- Covers a small 5 V gear motor on the front of a charcoal rotisserie, outdoors, with a hot gear case close behind.
- Datum: the gearbox's axis, and the front face of its two mounting ears, z = 0. The cap sits on that face.
- Gearbox: 48 mm diameter, up to z = 11.
- Motor: 24.4 mm diameter, 6 mm off the axis, with solder tags up to z = 39.
- Mounting screws: heads 8 mm across and 3.1 mm high, at (8.5, 27) and (-8.5, -27), driven after the cap is on.
- Spare 4.3 mm hole in the lower ear at (-1, -28.5), reachable from behind.
- Lead: 3 mm, leaves at the upper screw.
- Water that gets in must drain.
- 20,000 a year.

A deep cup with no undercut suits a straight-pull mould, and polypropylene stands up to grease and water. The wall is an even 1.7 mm with 1 degree of draft.

The rim is 52 mm outside and 48.6 mm inside, so it slips over the gearbox, and the draft closes the gap to 0.1 mm a side at the gearbox's end. At 47 mm long, the cap leaves 6 mm over the solder tags for the wires.

The screw heads reach right through the line of the wall, so two notches open to the rim clear them and let a screwdriver in, if its shank is no thicker than 5 mm: the wall above the notches stands 2.6 mm from the screw's axis. They are 15 mm long, 4 mm more than the gearbox, and that gap lets the lead out at the top and water out at the bottom.

The upper notch has to pass lead and screwdriver together. At the lower notch's width it would leave 1.6 mm beside a 5 mm shank held straight on the screw, and the lead needs 3 mm. So the upper notch is 2.5 mm wider on its +x side, which leaves 3.9 mm. The extra width also lets in more rain.

A lug beside the lower notch takes a 2.9 mm tapping screw through the spare hole.

Heat from the case and rain through the upper notch are the open risks, both to be tested.

The part in CadQuery (millimetres):

```python
"""Motor cap. z = 0 is the rim, which rests on the motor's ears; the mouth slips over the gearbox can."""

from math import atan2, degrees, radians, tan
import cadquery as cq

POST_HOLE, SPARE_HOLE = (8.5, 27), (1, 28.5)  # from the gearbox's axis; the lower ear lies opposite
CAP_D, CAP_L, CAP_WALL, CAP_R, DRAFT = 52, 47, 1.7, 4, 1
CAP_NOTCH_W, CAP_NOTCH_L, NOTCH_DRAFT = 6, 15, 3  # both clear a screw; the upper passes the lead, the lower drains
LEAD_ROOM = 2.5  # added to the upper notch's +x side, so that the lead passes beside a screwdriver
NOTCH_ANGLE = -degrees(atan2(*POST_HOLE))
LUG_AT, LUG_D, LUG_H, LUG_HOLE = (-SPARE_HOLE[0], -SPARE_HOLE[1]), 6, 9, 2.3  # screwed to the lower ear's spare hole


def cap_notch(way, wider=0):
    """A notch in the cap's rim at the upper (way = 1) or lower (way = -1) motor screw, wider on its +x side."""
    top = CAP_NOTCH_W / 2
    rim = top + CAP_NOTCH_L * tan(radians(NOTCH_DRAFT))
    return (
        cq.Workplane("XZ")
        .polyline([(-rim, 0), (rim + wider, 0), (top + wider, CAP_NOTCH_L), (-top, CAP_NOTCH_L)])
        .close()
        .extrude(-way * CAP_D)  # the plane's normal is -y
        .edges("|Y").edges(">Z").fillet(1)
        .rotate((0, 0, 0), (0, 0, 1), NOTCH_ANGLE)
    )


def cap_lug():
    """The screw lug, with a web into the cap's wall."""
    web_l = LUG_D / 2 + 0.5
    boss = cq.Workplane("XY").center(*LUG_AT).circle(LUG_D / 2).extrude(LUG_H, taper=DRAFT)
    web = (
        cq.Workplane("XY")
        .center(LUG_AT[0], LUG_AT[1] + web_l / 2)
        .rect(LUG_D - 2, web_l)
        .extrude(LUG_H, taper=DRAFT)
    )
    hole = cq.Workplane("XY").center(*LUG_AT).circle(LUG_HOLE / 2).extrude(LUG_H, taper=-DRAFT)
    return boss.union(web).cut(hole)


cap = (
    cq.Workplane("XY")
    .circle(CAP_D / 2)
    .extrude(CAP_L, taper=DRAFT)
    .faces(">Z").edges().fillet(CAP_R)
    .faces("<Z").shell(-CAP_WALL)
    .union(cap_lug())
    .cut(cap_notch(1, LEAD_ROOM))
    .cut(cap_notch(-1))
)

result = cap
```
